- Fixed lower half of a vibration mount for a drone's autopilot. It lies flat on the frame's upper plate.
- Datum: centre of that plate, y to the rear.
- Four rubber dampers at x ±31.8, y ±31.8 snap in by a groove 6 mm in diameter and 1.6 mm wide.
- Below the groove each damper has a lip, 9 mm across and 1.5 mm thick. It sits in a slot of the upper plate, 11 mm wide.
- M2.5 threads under the plate at x ±19.8, y ±31.1 are free for this part.
- Hexagon posts, 5 mm across flats, stand at x ±31.1, y ±19.8.
- A stalk's foot comes in from the front, within x ±13, as far as y −33.5.
- Two screw heads, 4.5 mm across, stand at x ±10, y 31.3.
- Load: about 2 N from the autopilot in a hard landing. Twelve a year.

The dampers' groove sets the thickness: 1.6 mm, a stock thickness of FR4. Routing it from plain laminate needs no tool, which suits twelve a year.

The outline is a frame with four ears, each with a 6 mm damper hole. The ears reach 38.5 mm on both axes, which leaves 3.7 mm of laminate outside each hole. Between the ears the sides draw in to x ±24, past the hexagon posts with over 2 mm to spare.

Front and rear have the same recess, 28 mm wide and back to y ±26. In front it clears the stalk's foot, and behind it the two screw heads. The plate can therefore go on either way round.

A window of 32 x 36 mm opens the middle and leaves bands 8 mm wide, ample for 2 N. Four 2.7 mm holes take the screws.

CAD program (CadQuery, mm):

```python
"""Mount base."""

import math
import cadquery as cq

ARM_ANGLES = (225, 315, 45, 135)  # near left, near right, far right, far left
PCB = 1.6
INNER_HOLE = (36, 8)
PLATE_HOLE = 2.7
DAMPER_R = 45
DAMPER_NECK = 6
MOUNT_BASE_EDGE = ((14, 26), (16, 35.5), (29, 38.5), (38.5, 38.5), (38.5, 27), (24, 23.5))  # one quarter


def both(points):
    """Points to one side of the x axis, and their mirror images, as one closed run."""
    return [*points, *((x, -y) for x, y in reversed(points))]


def all_round(quarter):
    """A quarter of an outline, mirrored about both axes."""
    half = both(quarter)
    return [*half, *((-x, -y) for x, y in half)]


def pair(hole):
    return [(hole[0], side * hole[1]) for side in (1, -1)]


def turned(point, angle):
    c, s = math.cos(math.radians(angle)), math.sin(math.radians(angle))
    return (point[0] * c - point[1] * s, point[0] * s + point[1] * c)


def on_arms(hole):
    """Where a pair of holes of each arm lies in the frame."""
    return [turned(p, angle) for angle in ARM_ANGLES for p in pair(hole)]


MOUNT_SCREW_AT = [p for p in on_arms(INNER_HOLE) if abs(p[0]) < abs(p[1])]
DAMPER_AT = [turned((DAMPER_R, 0), angle) for angle in ARM_ANGLES]

window = cq.Workplane("XY").rect(32, 36).extrude(PCB).edges("|Z").fillet(4)

plate = (
    cq.Workplane("XY")
    .polyline(all_round(MOUNT_BASE_EDGE))
    .close()
    .extrude(PCB)
    .edges("|Z")
    .fillet(3)
    .cut(window)
    .pushPoints(DAMPER_AT)
    .circle(DAMPER_NECK / 2)
    .cutBlind(PCB)
    .pushPoints(MOUNT_SCREW_AT)
    .circle(PLATE_HOLE / 2)
    .cutBlind(PCB)
)

result = plate
```
